Design the magnetic core of an induction rotor that sits directly on the tool shaft of a router spindle.

- Shaft: solid steel, with a ground seat of 32.04 mm and no keyway. The core must drive it with 2.2 N m.
- Ends: steel hubs 38 mm across touch both end faces, 100 mm apart.
- Stator: bored 54 mm, with 24 slots. The air gap is 0.4 mm a side.
- Cage: 16 copper bars of 4.5 mm, evenly spaced on a 46 mm circle and parallel to the shaft. They are pushed in from one end and joined to rings outside the core.
- Speed: up to 24,000 rpm. Each bar then pulls outward with about 2,070 N over the core's length (0.01425 kg × 0.023 m × 2,513²).
- Field: two poles of about 2.5 mWb each.
- No water reaches the rotor, so its losses must stay low.
- Yearly need: 2,000.

The stator's 24 slots pass each point of the rotor 9,600 times a second at full speed, and their ripple would heat solid steel. The core is therefore stamped from 0.35 mm electrical steel and interlocked to a 100 mm stack.

Its 32 mm bore is 0.04 mm smaller than the shaft, for a shrink fit without a key. The outside is ground to 53.2 mm for the 0.4 mm air gap.

The bars lie in round 4.6 mm holes, whose 0.1 mm of play lets them slide through the whole stack. A 1 mm slit opens each hole to the outside. Without it, a steel bridge would lead field round the bar. A 4.5 mm bar cannot pass the slit, so the steel on either side holds its 2,070 N.

Between neighbouring holes 4.4 mm of steel remains for the field. Inside them there is only 4.7 mm. Half a pole's field would need 1.25 / (4.7 × 100), or 2.7 T there, which is beyond saturation, so the solid shaft has to carry part of it.

The model, in OpenSCAD:

```openscad
// Rotor core.

$fn = 192;

CORE_L = 100;
STATOR_BORE = 54;
AIR_GAP = 0.4;
ROTOR_D = STATOR_BORE - 2 * AIR_GAP;
ROTOR_BORE = 32;
BARS = 16;
BAR_D = 4.5;
BAR_CIRCLE = 46;
BAR_SLIT = 1;
BAR_PLAY = 0.1;
stock = 0;

module bar_slot() {
    circle(d = BAR_D + BAR_PLAY);
    translate([0, -BAR_SLIT / 2])
        square([BAR_D, BAR_SLIT]);
}

module core() {
    linear_extrude(height = CORE_L)
        difference() {
            circle(r = ROTOR_D / 2 + stock);
            circle(r = ROTOR_BORE / 2 - stock);
            for (i = [0 : BARS - 1])
                rotate(i * 360 / BARS)
                    translate([BAR_CIRCLE / 2, 0])
                        bar_slot();
        }
}

core();
```
